One sun gear design is to serve both stages of a small two-stage planetary gearbox, two per unit, 800 a year. Measure from the mouth of the driving socket.

- Socket: 8 mm hexagon in both driving shafts, at least 7 deep.
- Planets: three per stage, 21 teeth, module 0.7, 20°, on a 13.65 mm radius.
- First stage: planets from 7.1 to 16.7; 3.3 N m, up to 14,800 rpm.
- Second stage: planets from 0.4 to 16.8; 14.3 N m.
- Space: 15.5 mm bore round the gear, closed at 16.9.

It runs in grease and must stay in its socket without a separate fastener.

The radius gives the tooth count: 2 × 13.65 / 0.7 − 21 = 18. The tips measure 14 mm, inside the 15.5 bore.

The second stage sets the width. Teeth 16.4 long from the socket mouth cover nearly all of its planets, stop 0.5 short of the end wall, and also reach the first stage's planets. At 14.3 N m each mesh carries 760 N, and bending is 760 / (16 × 0.7 × 0.31) = 220 MPa. Hence hobbed and case-hardened 16MnCr5.

The shank is a 7 mm long hexagon, 8.02 across flats, pressed into its 8 mm socket. It is turned to 9.6 before milling, below the 10.85 tooth root, so the hob runs out freely.

The part in FreeCAD (millimetres):

```python
"""Sun gear. z = 0 is the shank's end inside the socket; the socket's mouth, where the teeth begin, is at z = 7."""

import math
import FreeCAD as App
import Part
from FreeCAD import Vector

PLANET_MODULE = 0.7
SUN_TEETH = 18
PLANET_BACKLASH = 0.06
WIDE_FACE = 16.4
SUN_HEX, SUN_SHANK = 8, 7
SUN_OUTSIDE = [(9.6, SUN_SHANK, 0.6), (PLANET_MODULE * (SUN_TEETH + 2), WIDE_FACE, 0.2)]


def polar(radius, angle):
    return radius * math.cos(math.radians(angle)), radius * math.sin(math.radians(angle))


def tooth_flank(module, teeth, backlash, root, tip):
    """(radius, degrees from the tooth's middle) from root to tip; involute, 20 degrees."""
    pressure = math.radians(20)
    base = module * teeth / 2 * math.cos(pressure)
    involute = lambda a: math.tan(a) - a
    half = (math.pi / 2 - backlash / module) / teeth + involute(pressure)
    first, last = (math.sqrt((r / base) ** 2 - 1) for r in (max(root, base), tip))
    radii = [base * math.hypot(1, first + (last - first) * k / 4) for k in range(5)]
    return [(root, math.degrees(half))] * (root < base) + [(r, math.degrees(half - involute(math.acos(min(base / r, 1))))) for r in radii]


def toothed(module, teeth, backlash, z=0):
    """A gear's outline with a tooth on +x."""
    root, tip = module * (teeth / 2 - 1.25), module * (teeth / 2 + 1)
    flank, step, edges = tooth_flank(module, teeth, backlash, root, tip), 360 / teeth, []
    at = lambda r, angle: Vector(*polar(r, angle), z)
    for k in range(teeth):
        for side in (-1, 1):
            points = [at(r, k * step + side * angle) for r, angle in flank]
            curve = Part.BSplineCurve()
            curve.interpolate(points[-5:])
            rising = [Part.LineSegment(points[0], points[1]).toShape()] * (len(points) > 5) + [curve.toShape()]
            if side == -1:
                edges += rising
                edges.append(Part.Arc(*(at(tip, k * step + s * flank[-1][1]) for s in (-1, 0, 1))).toShape())
            else:
                edges += rising[::-1]
        edges.append(Part.Arc(*(at(root, k * step + angle) for angle in (flank[0][1], step / 2, step - flank[0][1]))).toShape())
    return Part.Face(Part.Wire(edges))


def hexagon(across_flats, z=0):
    radius = across_flats / 2 / math.cos(math.radians(30))
    return Part.Face(Part.makePolygon([Vector(*polar(radius, 60 * k), z) for k in (0, 1, 2, 3, 4, 5, 0)]))


def lead_cone(r1, r2, length, z=0):
    """A cone about z, its seam turned to a flat of the hexagon and a gap between teeth."""
    return Part.makeCone(r1, r2, length, Vector(0, 0, z)).rotated(Vector(0, 0, 0), Vector(0, 0, 1), 30)


# Hexagonal shank, with a lead-in on the corners at its end
d, length, lead = SUN_OUTSIDE[0]
end = d / 2 - lead
shank = hexagon(SUN_HEX + 0.02).extrude(Vector(0, 0, length))
shank = shank.common(lead_cone(end, end + length, length))

# Teeth, with a lead-in at both ends
d, length, lead = SUN_OUTSIDE[1]
end = d / 2 - lead
gear = toothed(PLANET_MODULE, SUN_TEETH, PLANET_BACKLASH, SUN_SHANK).extrude(Vector(0, 0, length))
gear = gear.common(lead_cone(end, end + length, length, SUN_SHANK))
gear = gear.common(lead_cone(end + length, end, length, SUN_SHANK))

result = gear.fuse(shank).removeSplitter()
Part.show(result)
```
